Eighteen small bearings a year, for the joints of a walking robot. Each is clamped by an M3 pan-head screw, head 5.6 mm across, against a flat plastic boss 13 mm in diameter, and stays still. The screw's thread is a brass insert, 4 mm across and flush with the boss's face, and the bush bears on that. A plastic cheek, 2.5 mm thick with a 5 mm hole, swings on it through up to 125 degrees.

The cheek's near face is nominally 1 mm from the boss. As servos differ in height, the cheek must be free to move 1 mm towards the boss and 0.5 mm away from it, but must not come off. The side load is 22 N at most. It runs dry and indoors, slowly.

The screw has to clamp something solid while the cheek stays loose, so the bush is longer than the cheek is thick: 1 + 2.5 + 0.5 = 4 mm under the flange. Tightening the screw then never pinches the joint.

The body is 4.7 mm across, which leaves 0.3 mm of play in the 5 mm hole. Pressure on the cheek is 22 N / (4.7 x 2.5 mm) = 1.9 MPa, light enough to run dry. A flange 9 mm across and 0.8 mm thick overlaps the hole by 2 mm all round and keeps the cheek on. It also gives the screw's head a full seat.

Free-cutting brass C360 turns easily and slides well on plastic. The bore is 3.2 mm for M3 and leaves a wall of 0.75 mm. The free end has a 0.3 mm chamfer, so it enters the hole easily.

The part in CadQuery (millimetres):

```python
"""Pivot bush. Screwed to the boss; the cheek turns on it, under its flange. z = 0 is the flange's underside, and the free end meets the boss at z = 4"""

import cadquery as cq

SHEET = 2.5
PIVOT_HOLE = 5
PIVOT_PLAY = 0.3  # across the bush
PIVOT_GAP, FLANGE_GAP = 1, 0.5  # the cheek floats between boss and flange, for a servo that is so much taller or shorter
BUSH_D = PIVOT_HOLE - PIVOT_PLAY
BUSH_L = PIVOT_GAP + SHEET + FLANGE_GAP
BUSH_FLANGE, BUSH_FLANGE_T = 9, 0.8
BUSH_BORE = 3.2
EDGE_BREAK = 0.3

flange = cq.Workplane("XY").circle(BUSH_FLANGE / 2).extrude(-BUSH_FLANGE_T)

result = (
    cq.Workplane("XY")
    .circle(BUSH_D / 2)
    .extrude(BUSH_L)
    .faces(">Z")
    .edges()
    .chamfer(EDGE_BREAK)
    .union(flange)
    .faces(">Z")
    .workplane()
    .hole(BUSH_BORE)
)
```
